The last segment of a life-size robot finger, with a nail so that it reads as human. 800 a year, indoors, handled by the public.

Datum: its hinge; x toward the tip, z toward the back of the hand, in mm.
- Hinge: a fork 10.1 wide inside holds a 2 mm pin; the bush on it is 3.03 outside, for a press fit, and 10 long. Bend: 0 to 81° toward the palm.
- The fork belongs to the next segment, which is 14 wide. It is rounded 2.5 about the pin. With the finger straight it reaches x 2.5 at the back, its underside comes down to z -6.2 at x -6.4, and the roof inside it is at z 6.3.
- Two bars, 1.5 thick, at y ±3.9, drive it through a pressed 2.02 mm pin at (-2.8, 3.2). Their line passes at least 2.5 from the hinge.
- A torsion spring round the bush is 4.25 in diameter and 2.45 wide. Its 5 mm leg pushes up against the part at z 2.3.
- A rubber pad with a flat back, 20.4 x 12.4, has two pegs 2.4 in diameter, 2 long and 7 apart, centred 1 nearer the hinge than the pad's middle.

The pad takes 12 N, 21 from the hinge. Neighbouring fingers stand 19.5 apart.

12 N on a 21 mm arm turns the part about its hinge with 0.25 N m. At full bend the bars hold that on an arm of 2.5 mm, with 100 N on the drive pin. The pin lies above the spring's slot, and bears on the tongue's full 5.4 mm with only 9 MPa. The bush presses on the two 1.3 mm cheeks beside the slot with at most 112 N, or 14 MPa, so 6061-T6, milled and anodised, is ample and gives a clean visible surface.

Between the bars stands a tongue 5.4 mm wide, 0.45 mm clear of each. It carries the bush and the drive pin. A 2.8 mm slot from below takes the spring and leaves cheeks of 1.3 mm; its roof, at z 2.3, is the face that the spring's leg pushes on.

The body is 14.2 mm wide and tapers to a nose 25 mm from the hinge. Its rear face slants from 2.8 mm at the back to about 6 mm underneath, which makes room for the next segment at full bend.

The pad's seat is flat and rises 26° toward the tip, so the rubber faces a pinch. Two blind holes, 2.5 mm wide and 2.3 mm deep, take the pegs with room for adhesive. The nail is a shallow flat with a coved root.

The model, in build123d:

```python
"""Fingertip."""

import cmath
import math
from build123d import *

TIP_ROWS = [(2.8, 7.1, -6.2, 7.8, 3.2), (9, 7.1, -6.2, 7.5, 2.9), (15, 6.8, -5.4, 6.6, 2.6), (20, 5.7, -3.6, 5.4, 2.4), (23, 4.0, -1.6, 4.2, 2.2), (24.5, 2.2, 0, 3, 2), (25, 0.8, 1, 2, 2)]
TIP_SEAT = ((16.3, -1.9), 26)  # middle of the pad's seat, and its slope
TIP_NAIL = ((12.5, 6.5), 14, 5.6)  # its root, its slope, and the radius of its outline
NAIL_COVE = 3.6
PAD_PEG_D, PAD_PEG_LENGTH, PAD_PEG_PITCH = 2.5, 2, 7
PIN_D = 2
BUSH_D = 3
TONGUE = 5.4
TIP_PIN = (-2.8, 3.2)
END_SPRING_LEGS = (12, 5)
END_SPRING_SLOT, END_SPRING_ROOF = 2.8, 2.3  # the roof is over the end hinge


def belt(*discs):
    """The face inside a belt round discs (x, y, r), taken anticlockwise. r < 0 is an inside corner, no r a sharp one."""
    discs = [(complex(d[0], d[1]), d[2] if len(d) > 2 else 0) for d in discs]
    normals = [(b - a) / abs(b - a) * cmath.rect(1, -math.acos((ra - rb) / abs(b - a))) for (a, ra), (b, rb) in zip(discs, discs[1:] + discs[:1])]
    xy, edges = lambda p: (p.real, p.imag), []
    for k, (centre, r) in enumerate(discs):
        before, after, (ahead, r_ahead) = normals[k - 1], normals[k], discs[(k + 1) % len(discs)]
        if r:
            sweep = math.copysign(math.copysign(1, r) * cmath.phase(after / before) % math.tau, r)
            edges.append(Edge.make_three_point_arc(*(xy(centre + r * before * cmath.rect(1, sweep * t)) for t in (0, 0.5, 1))))
        edges.append(Edge.make_line(xy(centre + r * after), xy(ahead + r_ahead * after)))
    return Face(Wire(edges))


def strip(x0, x1, width, r=0.0, y=0.0):
    return belt((x0 + r, y - width / 2 + r, r), (x1 - r, y - width / 2 + r, r), (x1 - r, y + width / 2 - r, r), (x0 + r, y + width / 2 - r, r))


def prism(face, plane, start, end, mode=Mode.ADD):
    """Extrudes a sketch that lies on plane from start to end along the plane's normal."""
    return extrude(plane.offset(start) * face, end - start, dir=plane.z_dir, mode=mode)


def across(face, width, mode=Mode.ADD, y=0.0):
    """Extrudes a side view (x, z) to a width, about y."""
    return prism(face, Plane.XZ, -y - width / 2, -y + width / 2, mode)


def drill(at, way, d, depth, point=0):
    """A hole whose full diameter is depth deep; point is the angle of the drill's tip in a blind one."""
    with Locations(Plane(origin=at, z_dir=way)):
        Cylinder(d / 2, depth, align=(Align.CENTER, Align.CENTER, Align.MIN), mode=Mode.SUBTRACT)
        if point:
            with Locations((0, 0, depth)):
                Cone(d / 2, 0, d / 2 / math.tan(math.radians(point / 2)), align=(Align.CENTER, Align.CENTER, Align.MIN), mode=Mode.SUBTRACT)


def lead_in(at, way, d, size=0.3):
    with Locations(Plane(origin=at, z_dir=way)):
        Cone(d / 2 + size, d / 2 - 0.1, size + 0.1, align=(Align.CENTER, Align.CENTER, Align.MIN), mode=Mode.SUBTRACT)


def cross_hole(point, d, width):
    """A reamed hole along y, with a lead-in at the +y face, from which its pin or bush is pressed."""
    drill((point[0], 15, point[1]), (0, -1, 0), d, 30)
    lead_in((point[0], width / 2, point[1]), (0, -1, 0), d, 0.2)


def arch(half_width, height, fullness, steps):
    """Evenly spaced points (y, z) on half a superellipse, from +y over the top to -y."""
    fine = []
    for k in range(721):
        c, s = math.cos(math.pi * k / 720), abs(math.sin(math.pi * k / 720))
        r = (abs(c / half_width) ** fullness + abs(s / height) ** fullness) ** (-1 / fullness)
        fine.append(complex(r * c, math.copysign(r * s, height)))
    run = [0]
    for a, b in zip(fine, fine[1:]):
        run.append(run[-1] + abs(b - a))
    points, k = [], 0
    for step in range(steps + 1):
        s = run[-1] * step / steps
        while k < len(fine) - 2 and run[k + 1] < s:
            k += 1
        p = fine[k] + (fine[k + 1] - fine[k]) * (s - run[k]) / (run[k + 1] - run[k])
        points.append((p.real, p.imag))
    return points


def ring(x, upper, lower, mid=0.0):
    """The closed section at x through two arches."""
    edges = []
    for points, way in ((upper, 1), (lower, -1)):
        step = way * math.dist(points[0], points[1])
        edges.append(Edge.make_spline([Vector(x, y, mid + z) for y, z in points], [Vector(0, 0, step), Vector(0, 0, -step)], parameters=list(range(len(points))), scale=False))
    return Wire(edges)


def oblong(x, half_width, half_height, fullness, mid=0.0):
    return ring(x, arch(half_width, half_height, fullness, 16), arch(half_width, -half_height, fullness, 16), mid)


def row_at(rows, x):
    """The row at x, on smooth curves through the given rows that never overshoot them."""
    k = max(i for i in range(len(rows) - 1) if rows[i][0] <= x or i == 0)
    h = rows[k + 1][0] - rows[k][0]
    t, out = (x - rows[k][0]) / h, []
    for column in range(1, len(rows[0])):
        rates = [(b[column] - a[column]) / (b[0] - a[0]) for a, b in zip(rows, rows[1:])]
        slopes = [rates[0], *(2 * p * q / (p + q) if p * q > 0 else 0 for p, q in zip(rates, rates[1:])), rates[-1]]
        out.append((1 + 2 * t) * (1 - t) ** 2 * rows[k][column] + t * (1 - t) ** 2 * h * slopes[k] + t * t * (3 - 2 * t) * rows[k + 1][column] + t * t * (t - 1) * h * slopes[k + 1])
    return out


def tip_body(rows):
    first, last = rows[0][0], rows[-1][0]
    stations = [first + (last - first) * math.sin(math.pi / 2 * k / 11) / math.sin(math.pi / 2 * 10 / 11) for k in range(11)]
    return Solid.make_loft([oblong(x, half, (z1 - z0) / 2, n, (z0 + z1) / 2) for x in stations for half, z0, z1, n in [row_at(rows, x)]])


def facet(point, slope, way):
    """A plane through (x, z) that rises by slope toward the tip and faces up (way 1) or down (-1)."""
    c, s = math.cos(math.radians(slope)), math.sin(math.radians(slope))
    return Plane(origin=(point[0], 0, point[1]), x_dir=(c, 0, s), z_dir=(-s * way, 0, c * way))


def tip_side():
    return belt((2.8, 12), (2.8, 0.7), (8, -10), (32, -10), (32, 12))


def tip_tongue():
    return belt((*TIP_PIN, 1.9), (0, 0, 2.5), (6, -3.4), (6, 5.1))


def nail_cutter(root, slope, radius):
    """The nail is a shallow flat with a round, coved root."""
    with BuildPart() as p:
        prism(strip(-NAIL_COVE / 2, 40, 2 * radius + 0.1, radius), facet(root, -slope, 1), 0, 8)
        fillet(p.faces().sort_by(Axis(facet(root, -slope, 1).origin, facet(root, -slope, 1).z_dir))[0].edges(), NAIL_COVE)
    return p.part


def tip_shape(rows, side, seat, nail):
    """A tapered tip with its nail, and the pad's flat seat with two key holes."""
    with BuildPart() as p:
        add(tip_body(rows))
        across(side, 30, Mode.INTERSECT)
        prism(strip(-30, 30, 30), facet(*seat, -1), 0, 15, Mode.SUBTRACT)
        add(nail_cutter(*nail), mode=Mode.SUBTRACT)
        for at, way in peg_holes(seat):
            drill(at, way, PAD_PEG_D, PAD_PEG_LENGTH + 0.3, 118)
    return p.part


def peg_holes(seat):
    plane = facet(*seat, -1)
    return [(plane.from_local_coords((x, 0, 0)), -plane.z_dir) for x in (-PAD_PEG_PITCH / 2 - 1, PAD_PEG_PITCH / 2 - 1)]


with BuildPart() as p:
    add(tip_shape(TIP_ROWS, tip_side(), TIP_SEAT, TIP_NAIL))
    across(tip_tongue(), TONGUE)
    prism(strip(-8, END_SPRING_LEGS[1] + 1, END_SPRING_SLOT, 1.05), Plane.XY, -15, END_SPRING_ROOF, Mode.SUBTRACT)
    cross_hole((0, 0), BUSH_D, TONGUE)
    cross_hole(TIP_PIN, PIN_D, TONGUE)

result = p.part
```
